Link between an air piston and the plug of a valve. Zero is the top of a backing disc, 8 mm thick with a 10.2 mm bore, that lies on the plug. The plug has an M10 thread, 17.5 mm deep, under that disc. The piston's hub rests at 76 mm; it is 17 mm thick with a 12.1 mm bore, and is held down by a 2.5 mm washer and an M12 lock nut 14.4 mm high. A 12 x 2 O-ring in the top of the hub's bore, from 90.3 to 93 mm, must hold the piston's air, up to 7 bar, against your part. A position rod with an M5 thread, 14 mm deep, sits on the far end at 114 mm.

Between them runs a guide with a 20 mm bore, from 27 to 67 mm when shut; your part rises 8 mm through it. Two 16 x 2.5 O-rings on your part must hold 7 bar in that bore. Springs push down with 1,870 N. Somebody has to hold it while the lock nut is tightened. Acid vapour, HCl and HF included, may reach the lower end. Build 600 a year.

One piece does it, turned from nickel alloy C-276. 316 stainless is cheaper and quicker to turn, but HCl and HF vapour attack that steel, and passivating it does not stop them. Each neighbour sits on a shoulder, so lengths need no adjusting.

The shaft is 19.8 mm, with 0.2 mm play in the guide. Its shoulders at 0 and 76 mm carry the thrust to the disc and from the piston. The narrowest section on the way is 16 mm, in the O-ring grooves: 1,870 / 201 = 9.3 MPa.

The grooves are 3.3 mm wide and squeeze the rings by 20 %. They lie at 36 and 53 mm. The guide covers 27 to 67 mm of the stem when shut and 19 to 59 mm when open, so both rings always stay inside.

Two flats, 17 mm apart, take a spanner from 5 to 15 mm. In service they stay below the guide.

The M10 stud is 23 mm long and puts 15 mm into the plug. At the other end comes a 12 mm diameter for the hub, 17 mm long, left plain and smooth from 76 to 93 mm because the hub's O-ring seals on it. Then come 21 mm of M12 for washer and nut, and an M5 tip, 12 mm long, with a thread relief.

CAD program (FreeCAD, mm):

```python
"""Stem, of nickel alloy C-276 to resist HCl and HF vapour."""

import math
import FreeCAD as App
import Part
from FreeCAD import Vector

SEAT_Z = 69
FLOOR_Z = 183
CREEP_GAP = 4  # room left under the shut piston
EDGE = 0.5
M5 = (5, 0.8)
M10 = (10, 1.5)
M12 = (12, 1.75)
PLUG_H = 26
DISC_T = 8
WELL_H = 8
STEM_GROOVE = (16, 3.3)
HUB_H = 17
PISTON_Z = FLOOR_Z - WELL_H + CREEP_GAP
STEM_D, STEM_PLAY, STEM_STUD, STEM_THREAD_L = 20, 0.2, 23, 21
HOLD_AT, HOLD_AF, HOLD_L, TIP_L, CENTRE_H = 10, 17, 10, 12, 2.5
STEM_GROOVES_AT = (36, 53)
STEM_Z = SEAT_Z + PLUG_H + DISC_T
STEM_L = PISTON_Z - STEM_Z
TIP_AT = STEM_L + HUB_H + STEM_THREAD_L


def steps(start, *rows):
    """A stepped round, from height start up through rows of (diameter, length)."""
    rounds = []
    for d, length in rows:
        rounds.append(Part.makeCylinder(d / 2, length, Vector(0, 0, start)))
        start += length
    return rounds[0].multiFuse(rounds[1:]).removeSplitter()


def groove(shape, size, *heights):
    """Cuts an O-ring's groove into a round, centred on each height."""
    for z in heights:
        base = Vector(0, 0, z - size[1] / 2)
        ring = Part.makeCylinder(size[0] / 2 + 2 * size[1], size[1], base)
        shape = shape.cut(ring.cut(Part.makeCylinder(size[0] / 2, size[1], base)))
    return shape


def rims(shape, *places):
    """The circular edges at each (diameter, height)."""
    circles = [e for e in shape.Edges if isinstance(e.Curve, Part.Circle)]
    return [e for e in circles for d, z in places if abs(e.Curve.Radius - d / 2) + (e.Curve.Center - Vector(0, 0, z)).Length < 1e-3]


def relief(thread):
    """Diameter and width of the groove that ends a thread."""
    return thread[0] - 1.4 * thread[1], 2 * thread[1]


shaft, tip = STEM_D - STEM_PLAY, TIP_AT + TIP_L
stem = steps(-STEM_STUD, (M10[0], STEM_STUD), (shaft, STEM_L), (M12[0], HUB_H + STEM_THREAD_L), relief(M5), (M5[0], TIP_L - relief(M5)[1]))
stem = groove(stem, STEM_GROOVE, *STEM_GROOVES_AT)
stem = stem.makeChamfer(1, rims(stem, (M10[0], -STEM_STUD), (M12[0], TIP_AT)))
stem = stem.makeChamfer(EDGE, rims(stem, (shaft, 0), (shaft, STEM_L), (M5[0], tip)))

# 60 degree centre
stem = stem.cut(Part.makeCone(CENTRE_H * math.tan(math.radians(30)), 0, CENTRE_H, Vector(0, 0, -STEM_STUD)))

# flats to hold it while the nut is tightened
for y in (-HOLD_AF / 2 - STEM_D, HOLD_AF / 2):
    stem = stem.cut(Part.makeBox(STEM_D, STEM_D, HOLD_L, Vector(-STEM_D / 2, y, HOLD_AT - HOLD_L / 2)))

result = stem
Part.show(result)
```
